A display stands on a mast whose top part leans forward by 15°. Your part joins the front faces of an upright rail and the leaning rail above it. The origin is the line where the two faces meet.

Both rails are 20 mm wide, with a 6.2 mm slot along the middle of the face that accepts M5 nuts anywhere. The leaning rail is 20 mm deep. A separate gusset on the rails' inner sides carries the bending, so this part keeps the faces in line and takes the force along them, up to 1 kN.

It should not stand out beyond the rails' width, where leads pass. It will be seen and touched. There are two on each vehicle, and we build two vehicles a year.

Since the gusset takes the bending, a plain strip is enough. I cut it from 3 mm stainless 304, which needs no paint where hands touch it, and make it 20 mm wide to match the rails.

Each leg is 41 mm long and has two 5.5 mm holes, 14 and 32 mm from the knee. Two screws per leg stop the rails from turning against each other, as one would not. The outer hole keeps about 6 mm of metal to the strip's end.

Across a hole, the pull alone gives 1,000 N / (14.5 × 3 mm) = 23 MPa. It also tries to straighten the bend, which lies up to 14 mm × sin 7.5° = 1.8 mm off the line between the inner screws. That adds up to 1,000 N × 1.8 mm / (20 × 3² / 6 mm³) = 60 MPa of bending there, on top of 1,000 N / (20 × 3 mm) = 17 MPa of pull. The sum, 77 MPa, is well below the 205 MPa or so at which 304 yields.

The strip has a single 15° bend with a 4 mm inside radius. The round is on the rail side too, and at so shallow an angle the legs lie flat within about 1 mm of the knee. Laser cutting makes the outline and holes. The cut edges are then deburred, since hands touch them, and one stroke of the brake finishes the shape.

The model, in OpenSCAD:

```openscad
// Splice plate. Lies on the front of the mast at its knee: y up, z forward.

$fn = 96;

CLEARANCE = 5.5; // M5
BAR = 20;
LEAN = 15;
SPLICE_LEG = 41;
SPLICE_T = 3;
SPLICE_HOLES = [14, 32];
SPLICE_BEND = 4;
eps = 0.01;

tip = [cos(LEAN), sin(LEAN)] * SPLICE_LEG;
inner = [-sin(LEAN), cos(LEAN)] * SPLICE_T;

// Both faces bend about one centre.
bend_r = SPLICE_BEND + SPLICE_T;
bend_centre = [-bend_r * tan(LEAN / 2), bend_r];
bend_steps = 10;

function bend(r, from, to) = [
    for (i = [0 : bend_steps])
        let (a = from + (to - from) * i / bend_steps)
        bend_centre + r * [cos(a), sin(a)]
];

module side() {
    polygon(concat(
        [[-SPLICE_LEG, 0]],
        bend(bend_r, -90, LEAN - 90),
        [tip, tip + inner],
        bend(SPLICE_BEND, LEAN - 90, -90),
        [[-SPLICE_LEG, SPLICE_T]]
    ));
}

// A clearance hole through a leg, from its back face.
module clear(y) {
    translate([0, y, -eps])
        cylinder(d = CLEARANCE, h = SPLICE_T + 2 * eps);
}

module splice() {
    difference() {
        rotate([90, 0, 90])
            linear_extrude(BAR, center = true)
                side();
        for (s = SPLICE_HOLES) {
            clear(-s);
            rotate([LEAN, 0, 0])
                clear(s);
        }
    }
}

splice();
```
